The upper link of a swimming robot's leg hangs from a hip pivot and carries a driving bar's pivot 94 mm and a knee pivot 114 mm from it, on one line, each with an M3 screw. The driving bar ends in a round eye, 13 mm across and 5 mm thick, that runs 1 mm off one face of the link, with the hip and knee bearings off the other face; a thin latex skin lies along the link's outer edge, is held by an M2 screw 24 mm from the hip, and must not touch that eye. With the servo stalled the knee loads the link with 145 N square to its length, all of it in fresh water, and twenty links are made a year.

The worst bending is at the driving bar's pivot: 145 × 20 = 2900 N mm. Even a plain section of 12 x 5 mm with a 3 mm hole has a modulus of 118 mm³, so the bending stress in the link's plane is at most 25 MPa. Glass-filled nylon bears that even when it is soaked and has lost half its stiffness. I mill the link from PA6-GF30 plate.

The skin needs a guard. From 49 mm on, the link's outer edge is carried out to 9.5 mm from the pivot line. A ledge 2.5 mm thick and 11 mm high rises from it, over the link, the gap and the eye. Its inner face is 7 mm from the line, so the eye, with a radius of 6.5 mm, turns 0.5 mm clear of it. The ledge runs on to 118 mm, past the knee.

An M2 thread crosses the link at 24 mm for the skin's screw. Two more M2 threads enter the ledge's edge at 72 and 102 mm.

The model, in build123d:

```python
"""Side link."""

import math
from functools import cache
from build123d import *

PITCH = {2: 0.4, 2.5: 0.45, 3: 0.5, 4: 0.7, 6: 1}
LINK_W, LINK_T, LAYER = 12, 5, 6
SIDE_PIN = 94
KNEE = 114
GUARD_IN = 7
GUARD_OUT = 9.5
SIDE_GUARD = (49, 118)
SIDE_SKIN_HOLES = (24, 72, 102)
SKIN_HOLE_DEPTH = 6
PIVOT_D = 3
CORNER = (Align.MIN, Align.MIN, Align.MIN)


def tan(degrees):
    return math.tan(math.radians(degrees))


def half_section(*corners):
    """Half of a round piece's section, from (radius, z) corners."""
    with BuildSketch(Plane.XZ) as section:
        Polygon(*corners, align=None)
    return section.sketch


def core_depth(d, depth):
    """How deep a blind hole is drilled for a thread of that depth."""
    return depth + 1.6 * PITCH[d]


@cache
def tapped(d, depth):
    """The room of a blind tapped hole, from z = 0 down."""
    core, drilled = (d - PITCH[d]) / 2, core_depth(d, depth)
    with BuildPart() as part:
        revolve(half_section((0, 0), (0, -drilled - core / tan(59)), (core, -drilled), (core, -depth), (d / 2, -depth), (d / 2, 0)), Axis.Z)
    return part.part


def edge_place(x, outward):
    """A place on a link's outer edge, whose z axis points outward."""
    return Pos(x, -outward, LINK_T / 2) * Rot(90, 0, 0)


with BuildPart() as link:
    with BuildSketch():
        with Locations((KNEE / 2, 0)):
            SlotCenterToCenter(KNEE, LINK_W)
        with Locations((SIDE_GUARD[0], -GUARD_OUT)):
            Rectangle(KNEE - SIDE_GUARD[0], GUARD_OUT, align=Align.MIN)
        with Locations((0, 0), (SIDE_PIN, 0), (KNEE, 0)):
            Circle(PIVOT_D / 2, mode=Mode.SUBTRACT)
    extrude(amount=LINK_T)
    with Locations((SIDE_GUARD[0], -GUARD_OUT)):
        Box(SIDE_GUARD[1] - SIDE_GUARD[0], GUARD_OUT - GUARD_IN, LAYER + LINK_T, align=CORNER)
    with BuildSketch():
        with Locations((KNEE, -GUARD_IN)):
            Rectangle(SIDE_GUARD[1] - KNEE, GUARD_IN - PIVOT_D, align=Align.MIN)
    extrude(amount=LINK_T)
    with Locations(edge_place(SIDE_SKIN_HOLES[0], LINK_W / 2)):
        Hole(1, LINK_W)
    with Locations([edge_place(x, GUARD_OUT) for x in SIDE_SKIN_HOLES[1:]]):
        add(tapped(2, SKIN_HOLE_DEPTH), mode=Mode.SUBTRACT)

result = link.part
```
